In a power cut, someone grips this knob, pushes it, turns it half a turn and lets it rise to open a hydraulic valve. Depths are below the underside of the grip, knob latched.

- Guide: bore 6.4, top face at 1 deep, which must stop the push.
- Spring: 6 outside, pushing up at 12 deep with up to 24 N.
- Rod: 1.5 across, its end at 4 deep, pushing up with 37 N. A groove in it lies at 6.35 deep.
- Latch pin: hardened dowel 1.5 m6 x 8, held in the knob, its axis at 6.35 deep and 1.2 off centre. It runs through the rod's groove, and one end reaches 5.5 from mid-stem into a slot in the guide, whose notch holds the latched knob down against spring and rod.
- The coil nut, bore 11.9, must lift off over the knob. Its top is at 0.7 deep, so the grip enters it when pushed.
- Up to 20 mm of height is free for the grip.
- Must be easy to spot and to hold with oily fingers; resetting takes about 75 N.
- 10,000 a year.

Aluminium 6061-T6 turns easily and can be anodised red, so the override stands out on the manifold. The knob is turned from bar in one piece.

The nut decides the grip's diameter. At 11.1 mm it clears the 11.9 mm bore both when pushed and when the coil is changed. It is 8 mm high, with a 30 degree diamond knurl 0.25 mm deep for oily fingers. The knurl is cut, not rolled.

The stem is 6.3 mm across, which leaves 0.1 mm play in the guide for the anodic coat, and 12 mm long to meet the spring. A 1.55 mm socket, 8 mm deep, takes the rod. Oil pressure keeps the rod on its floor, so the dowel only has to carry it when there is no pressure.

The dowel's hole is reamed in a jig to 1.48 mm, about 0.02 mm under the pin, and runs right across the stem.

The part in CadQuery (millimetres):

```python
"""Knob. Z = 0 is the stem's lower end, Z points up, and the grip's underside, from which the brief counts depths, is at Z = 12.

Names ending in _AT are heights above the valve's lower end, with the knob latched.
"""

import math

import cadquery as cq

EDGE = 0.3  # broken edges
NOTCH, PUSH = 0.8, 1  # depth of the latch notch; the push that frees the knob from it
CAGE_L = 29.5
ADAPTER_L = 24.7
CAGE_FLOOR_Z = 12.2
SOCKET_L = 7
TUBE_L = 33.7
SPIGOT_L = 7.2
POLE_L = 32.8
ROD_D = 1.5
GUIDE_L = 32.4
GUIDE_HEAD_Z = 24.4
ROD_HOLE_D = ROD_D + 0.05
GUIDE_BORE = 6.4
LATCH_PIN_D = 1.5
LATCH_PIN_Y = 1.2
LATCH_HOLE_D = LATCH_PIN_D - 0.02
SLOT_W, SLOT_Z = 1.8, 25.2
NOTCH_TOP_Z = SLOT_Z + SLOT_W + NOTCH
KNOB_D, KNOB_H, KNOB_CHAMFER = 11.1, 8, 0.6
KNURL_TEETH, KNURL_DEPTH, KNURL_BLUNT, KNURL_LEAD = 30, 0.25, 0.03, 60  # 30 degree diamond knurl
KNOB_STEM_D, KNOB_STEM_L, ROD_SOCKET_L = GUIDE_BORE - 0.1, 12, 8
ADAPTER_AT = CAGE_L - CAGE_FLOOR_Z
TUBE_AT = ADAPTER_AT + ADAPTER_L - SOCKET_L
POLE_AT = TUBE_AT + TUBE_L - SPIGOT_L
GUIDE_AT = POLE_AT + POLE_L - GUIDE_HEAD_Z
KNOB_AT = GUIDE_AT + GUIDE_L + PUSH - KNOB_STEM_L
LATCH_AT = GUIDE_AT + NOTCH_TOP_Z - LATCH_PIN_D / 2  # the pin's axis

top = KNOB_STEM_L + KNOB_H
radii = (KNOB_D / 2 - KNURL_DEPTH, KNOB_D / 2 + KNURL_BLUNT) * KNURL_TEETH

knob = (
    cq.Workplane("XZ")
    .polyline([
        (0, 0),
        (KNOB_STEM_D / 2 - EDGE, 0),
        (KNOB_STEM_D / 2, EDGE),
        (KNOB_STEM_D / 2, KNOB_STEM_L),
        (KNOB_D / 2, KNOB_STEM_L),
        (KNOB_D / 2, top - KNOB_CHAMFER),
        (KNOB_D / 2 - KNOB_CHAMFER, top),
        (0, top),
    ])
    .close()
    .revolve(360, (0, 0, 0), (0, 1, 0))
)

rod_socket = cq.Workplane("XY").circle(ROD_HOLE_D / 2).extrude(ROD_SOCKET_L)
knob = knob.cut(rod_socket)  # oil pressure holds the rod on its floor

latch_hole = (
    cq.Workplane("YZ", origin=(0, LATCH_PIN_Y, LATCH_AT - KNOB_AT))
    .circle(LATCH_HOLE_D / 2)
    .extrude(KNOB_D / 2, both=True)
)
knob = knob.cut(latch_hole)

angles = [math.radians((n + 0.5) * 180 / KNURL_TEETH) for n in range(len(radii))]
star = [(r * math.cos(a), r * math.sin(a)) for r, a in zip(radii, angles)]
for hand in 1, -1:
    ridges = (
        cq.Workplane("XY")
        .polyline(star)
        .close()
        .twistExtrude(top, hand * 360 * top / KNURL_LEAD, clean=False)
    )
    knob = knob.intersect(ridges, clean=False)

result = knob
```
